- Three of these stand one above another, at a pitch of 3 mm, beside each contact gap of a 690 V, 250 A switch. They pull the arc off the contacts, split it and cool it.
- Datum: the middle of the arc chute's mouth; depth runs away from the contacts.
- Chute grooves: 21.4 across and 1.35 wide at the mouth, narrowing to 21.2 and 1.16 at their floor, 10.6 deep. Between them the channel is 18.4 wide.
- Ribs 18.6 apart close the grooves' mouths after assembly.
- Moving contact: its copper end passes through the plates' level. It is 11.8 wide at the mouth and 9 wide at its end, 3.3 deep, and must not touch.
- Hot gas escapes behind the plates.
- Short, very hot arcs; otherwise dry cabinet air.
- 480,000 a year.

To draw an arc, the plate must be magnetic: the arc's field pulls it toward the steel. Mild steel strip does this and blanks quickly, which matters at 480,000 a year. Nickel plating keeps rust off.

The plate is 21 × 10.5 × 1, so it slides into the grooves with about 0.2 to spare across and in thickness at their narrow end. Each edge lies 1.3 mm deep in its groove, and the ribs in front keep it there.

A notch faces the contacts. It is 15.2 wide at the mouth, 10 wide at a depth of 5.5, and runs to a point about 8 deep. The moving contact passes with about 1.5 mm on each side. The narrowing notch has steel on three sides of the arc and leads it inward. A strip 2.6 wide closes the notch behind.

All corners are rounded, 0.6 outside and 1 to 2 in the notch, as blanking asks.

The part in FreeCAD (millimetres):

```python
"""Arc plate."""

import math

import FreeCAD as App
import Part
from FreeCAD import Vector

SPLITTER_W = 21
SPLITTER_L = 10.5
SPLITTER_T = 1


def outline(corners):
    """A polygon from (x, y, corner radius)."""
    points, edges, ends = [Vector(x, y, 0) for x, y, _ in corners], [], []
    for k, (point, (*_, r)) in enumerate(zip(points, corners)):
        into = (point - points[k - 1]).normalize()
        out = (points[(k + 1) % len(points)] - point).normalize()
        half_turn = into.getAngle(out) / 2
        back = r * math.tan(half_turn)
        middle = point + (out - into).normalize() * (r / math.cos(half_turn) - r)
        ends.append((point - into * back, middle, point + out * back))
    for k, (start, middle, end) in enumerate(ends):
        edges.append(Part.LineSegment(ends[k - 1][2], start).toShape())
        edges.append(Part.Arc(start, middle, end).toShape())
    return Part.Face(Part.Wire(edges))


def symmetric(half):
    return half + [(-x, y, r) for x, y, r in reversed(half) if x]


profile = outline(symmetric([(0, 8, 1), (5, 5.5, 2), (7.6, 0, 0.6), (SPLITTER_W / 2, 0, 0.6), (SPLITTER_W / 2, SPLITTER_L, 0.6)]))
plate = profile.extrude(Vector(0, 0, SPLITTER_T))

result = plate
Part.show(result)
```
